A toy robot shuffles on small one-way rollers, and each needs a tyre that grips smooth floors and table tops: 600,000 tyres a year.

Datum: the roller's axle, 7 mm above the floor.

- Seat: an acetal drum 7.6 mm long, 10.4 mm across beside the roller's ratchet and about 10.2 mm at its open end. The ratchet is 12 mm across.
- Nearest wall of the foot: 7.7 mm from the axle.
- Hub of the ratchet's pawl, which runs alongside the tyre: 7.5 mm from the axle at its nearest.

When the ratchet locks, the tyre must pass 10 mN m to the drum without creeping round. Normal load is about 1.5 N a roller, and 14 N when a child presses on the robot. The tyre is pushed on by hand from the open end. No cement, please: it would get into the ratchet.

Grip on the floor and on the drum both call for a soft, elastic material, so the tyre is natural rubber, pressed in a mould from a weighed slug.

The axle's height gives the outside diameter of 14 mm. The bore is 10 mm, so the drum stretches it by 2 to 4%. The 2 mm wall is thick for its radius and stretches less outside than at the bore, so it is reckoned as a thick ring. With a modulus of about 2 MPa, a Poisson's ratio of 0.5 and 3% stretch, it presses on the drum with 2 × 0.03 / ((7² + 5²)/(7² − 5²) + 0.5) = 0.0167 MPa. Over 226 mm² and with friction of 0.8 that holds 3.0 N at 5.15 mm, or 15.5 mN m: one and a half times the need, without cement.

The width is 7 mm, which leaves 0.6 mm of the drum free beside the ratchet so that rubber cannot rub on the teeth.

Stretching swells the tyre by a little over 0.1 mm in radius, which still leaves about 0.6 mm to the foot's wall and 0.35 mm to the pawl's hub. The outer edges are rounded to 0.6 mm. The section is a plain ring, so the mould needs no undercut.

The model, in CadQuery:

```python
"""Tyre."""

import cadquery as cq

ROLLER_D = 14
TYRE_WIDE = 7
TYRE_BORE = 10

result = (
    cq.Workplane("XY")
    .circle(ROLLER_D / 2)
    .extrude(TYRE_WIDE)
    .edges("%CIRCLE")
    .fillet(0.6)
    .faces(">Z")
    .workplane(origin=(0, 0, TYRE_WIDE))
    .hole(TYRE_BORE)
)
```
